Under the middle of a small self-steering toy, a turret with two drive wheels must turn endlessly; this piece is its upper half, and 100,000 are made a year. With the turret's axis and the floor as datum, it turns in a 4 mm bush whose 9.5 mm flange bears at z 18.4 and whose top is at z 22.4, inside a well of radius 19.7 at z 11, narrowing to 17 under a ceiling at z 21. A 2 mm shaft comes down the axis with a pinion 6.2 mm across from z 17.1 to 11.5. It drives a 13.2 mm gear on a 2 mm cross axle at z 9.5, whose 19 mm wheels have their inner faces at ±9.3 mm; their tyres end at ±13.3 mm and their hubs at ±14.3 mm. A cover meets it from below at z 4.6, with fixing points 11.5 mm either side at z 6.5. Pressing on the toy puts up to 55 N through it.

The carrier is a bearing as well as a housing, so it is moulded in acetal, which slides well in the bush and on the axle. It is an open cup with walls of about 1.2 mm; only its top, which is level inside and falls outside, thins to 0.84 mm near the rim.

A 3.84 mm spigot turns in the bush, and the shoulder round it takes the thrust: 55 N on the flange's 58 mm² is about 1 MPa. The 0.16 mm play over 3.4 mm of guided length lets the turret tilt, by up to 0.75 mm at the top's edge. The top therefore falls 0.4 mm toward its rim and has 0.8 mm of clearance there.

Two lugs, from 7.3 to 9.1 mm off the middle, form the upper halves of the axle's 2.15 mm bearings. They stand close inside the wheels, so the axle's overhang is short. Being half open, they let the axle go in from below with its gear and wheels already fitted. Two bosses take the cover's screws.

The part in build123d (millimetres):

```python
"""Turret carrier."""

import cmath
import math
from build123d import *

DRAFT = 0.7
PILOT = 1.8
BOSS = 4.4
SHAFT_RUN = 2.15
LEAD_IN = 0.3
DECK = 22.5
DRIVE_D = 19
COVER_SCREW_X = 11.5
COVER_RIM = (18.5, 3.4)
COVER_T = 1.2
BUSH_Z = 18.4  # the face on which the turret bears
CARRIER_TOP, CARRIER_FALL = 20.6, 0.4  # its top falls toward the rim, which stays clear of the well when the turret tilts
FLANGED_BUSH_BORE = 4  # the bush's bore, in which the spigot turns


def spot(axis, p, level):
    return Vector({"x": (level, p.real, p.imag), "y": (p.real, level, p.imag), "z": (p.real, p.imag, level)}[axis])


def loop(axis, outline, level, inset=0.0):
    """An outline as a wire across the axis, drawn in by inset."""
    points = [complex(*p[:2]) for p in outline]
    sense = math.copysign(1, sum((a.conjugate() * b).imag for a, b in zip(points, points[1:] + points[:1])))
    corners = []
    for k, p in enumerate(points):
        u, v = (d / abs(d) for d in (p - points[k - 1], points[(k + 1) % len(points)] - p))
        bend = cmath.phase(v / u)
        p += inset * sense * 1j * (u + v) / (1 + math.cos(bend))
        if len(outline[k]) > 2:
            r = max(outline[k][2] - inset * sense * math.copysign(1, bend), 0.2)
            reach = r * math.tan(abs(bend) / 2)
            corners.append([p - u * reach, p + (v - u) / abs(v - u) * (r / math.cos(bend / 2) - r), p + v * reach])
        else:
            corners.append([p])
    edges = []
    for here, following in zip(corners, corners[1:] + corners[:1]):
        if len(here) == 3:
            edges.append(Edge.make_three_point_arc(*(spot(axis, p, level) for p in here)))
        edges.append(Edge.make_line(spot(axis, here[-1], level), spot(axis, following[0], level)))
    return Wire(edges)


def lofted(axis, *sections, ruled=True):
    """A solid through sections (level, outline) or (level, outline, inset)."""
    return Solid.make_loft([loop(axis, outline, level, *inset) for level, outline, *inset in sections], ruled)


def lean(length, angle=DRAFT):
    return abs(length) * math.tan(math.radians(angle))


def prism(axis, outline, a, b, draft=0.0, inset=0.0, bevel=0.0):
    """An outline drawn from a to b along the axis; draft (degrees) or bevel (mm) narrows it toward b."""
    if not draft and not bevel:
        return Solid.extrude(Face(loop(axis, outline, a, inset)), spot(axis, 0j, b - a))
    return lofted(axis, (a, outline, inset), (b, outline, inset + bevel + lean(b - a, draft)))


def turned(axis, at, profile):
    """A profile of (radius, level) revolved about the axis through at."""
    centre = complex(*at[:2])
    section = Face(Wire.make_polygon([spot(axis, centre + r, level) for r, level in profile]))
    return Solid.revolve(section, 360, Axis(spot(axis, centre, 0), spot(axis, 0j, 1)))


def rod(axis, at, d, a, b, draft=0.0, bevel=0.0):
    """A cylinder of diameter d at a; draft or bevel narrows it toward b."""
    return turned(axis, at, [(0, a), (d / 2, a), (d / 2 - bevel - lean(b - a, draft), b), (0, b)])


def boss(axis, at, tip, root, d=BOSS):
    return rod(axis, at, d, tip, root, -0.7)


def pilot(axis, at, mouth, floor, d=PILOT):
    """The drafted hole for a thread-forming screw."""
    return rod(axis, at, d + lean(floor - mouth), mouth, floor, DRAFT)


def rect(u0, u1, v0, v1, r=0):
    return [(u, v, r) if r else (u, v) for u, v in ((u0, v0), (u1, v0), (u1, v1), (u0, v1))]


def solids(shapes):
    return [s for shape in shapes for s in (solids(shape) if isinstance(shape, list) else shape.solids())]


def both(*shapes):
    """The features and their mirror images on the left side."""
    return [s for shape in solids(shapes) for s in (shape, shape.mirror(Plane.XZ))]


def join(*shapes):
    add(solids(shapes))


def cut(*shapes):
    add(solids(shapes), mode=Mode.SUBTRACT)


AXLE_Z = DRIVE_D / 2

spigot, rim = FLANGED_BUSH_BORE / 2 - 0.08, COVER_RIM[1] + COVER_T
with BuildPart() as carrier:
    join(turned("z", (0, 0), [(17.3, rim), (18.6, rim), (18.4, 11), (15.8, CARRIER_TOP - CARRIER_FALL), (5.4, CARRIER_TOP), (5.2, BUSH_Z), (spigot, BUSH_Z), (spigot, DECK - 0.5), (spigot - LEAD_IN, DECK - 0.2), (0, DECK - 0.2),
                              (0, 17.3), (6.3, 17.3), (6.4, 19.4), (14.7, 19.4), (17.15, 11)]))
    join(both(prism("z", rect(-4, 4, 7.3, 9.1), 20, AXLE_Z, 0.6)), [boss("z", (s * COVER_SCREW_X, 0), 6.5, 20) for s in (1, -1)])
    cut(rod("z", (0, 0), SHAFT_RUN, 17, 23), rod("y", (0, AXLE_Z), SHAFT_RUN, -10, 10), [pilot("z", (s * COVER_SCREW_X, 0), 6, 17.5) for s in (1, -1)])

result = carrier.part
```
